- Horizontal axle of a spring-balanced lever; it turns with the lever in two bearings.
- Datum: the lever's middle plane; everything is the same on both sides.
- Lever hub: two nylon walls from 12.4 to 15.5 mm, bored 10 mm. They must not work loose on the axle.
- A loose washer fills 15.5 to 17 mm. Bearings with 8 mm bore lie from 17 to 23 mm.
- The stack on each side is to be clamped from its own end.
- A spring 24 mm in diameter crosses the hub in the middle plane, its axis as near as 16.6 mm to the axle's. It must not touch.
- About 1.2 kN a side for an instant, when the lever hits its upper stop.
- 800 a year.

The spring decides the shape. A hub wall needs a collar to be clamped against, and I make that 13 mm. But 6.5 + 12 mm is more than the 16.6 mm available, so the collar is waisted to 5.5 mm in the middle, with a curve close to the coil's own. That leaves 1.5 mm at the closest point, the edge of the waist.

The waist is then the weak section. The blow acts 6.1 mm outside each wall's middle: 1.2 kN × 6.1 mm is 7.3 N·m, or about 450 MPa. Tempered 420 stainless at 600 MPa takes it; mild steel would not.

Next to the collar come 10.04 mm seats, pressed into the walls. They end at 15.35 mm, 0.15 mm inside the wall, so the washer nips the nylon and not the steel. The 7.99 mm journals stop 0.5 mm short of the bearings' outer faces, and an M5 thread in each end draws the stack together.

The part in build123d (millimetres):

```python
"""Pivot axle."""

from build123d import *

PIVOT_BEARING = (8, 19, 6, 11.5)  # 698 without a cage: 13 balls of 3.175 bear 1.7 kN at rest
SLIP = 0.01
PRESS = 0.04
CHAMFER = 0.4
TAP_DEPTH = 13
JOURNAL_SHORT = 0.5  # journals end so far inside their bearing, so that the end screws clamp the inner rings
SPRING_GAP = 12.4
PIVOT_SEAT_Z = 17
HUB_HALF = 15.5
HUB_BORE = 10
HUB_COLLAR_D = 13
HUB_NIP = 0.15
WAIST_D = 5.5
WAIST_HALF = 9
FLIP = Rot(180, 0, 0)


def turned(profile):
    """A round piece about Z from its (radius, z) outline."""
    with BuildPart() as piece:
        with BuildSketch(Plane.XZ):
            Polygon(*profile, align=None)
        revolve(axis=Axis.Z)
    return piece.part


def stepped(steps, ends=(CHAMFER, CHAMFER)):
    """The outside of a shaft as (radius, z), from (diameter, from, to) steps, with chamfered ends."""
    points = [(d / 2, z) for d, z0, z1 in steps for z in (z0, z1)]
    (r0, z0), (r1, z1) = points[0], points[-1]
    return [(r0 - ends[0], z0), (r0, z0 + ends[0]), *points[1:-1], (r1, z1 - ends[1]), (r1 - ends[1], z1)]


def shaft(outside, bore=0):
    return turned([(bore / 2, outside[0][1]), *outside, (bore / 2, outside[-1][1])])


HUB_SEAT_Z, PIVOT_END = HUB_HALF - HUB_NIP, PIVOT_SEAT_Z + PIVOT_BEARING[2] - JOURNAL_SHORT
PIVOT_AXLE = stepped([(PIVOT_BEARING[0] - SLIP, -PIVOT_END, -HUB_SEAT_Z), (HUB_BORE + PRESS, -HUB_SEAT_Z, -SPRING_GAP), (HUB_COLLAR_D, -SPRING_GAP, SPRING_GAP),
                      (HUB_BORE + PRESS, SPRING_GAP, HUB_SEAT_Z), (PIVOT_BEARING[0] - SLIP, HUB_SEAT_Z, PIVOT_END)])
WAIST_R = (WAIST_HALF ** 2 + ((HUB_COLLAR_D - WAIST_D) / 2) ** 2) / (HUB_COLLAR_D - WAIST_D)

with BuildPart() as axle:
    add(shaft(PIVOT_AXLE))
    Torus(WAIST_D / 2 + WAIST_R, WAIST_R, mode=Mode.SUBTRACT)
    with Locations(Pos(0, 0, PIVOT_END), FLIP * Pos(0, 0, PIVOT_END)):
        Hole(2.5, TAP_DEPTH)  # M5

result = axle.part
```
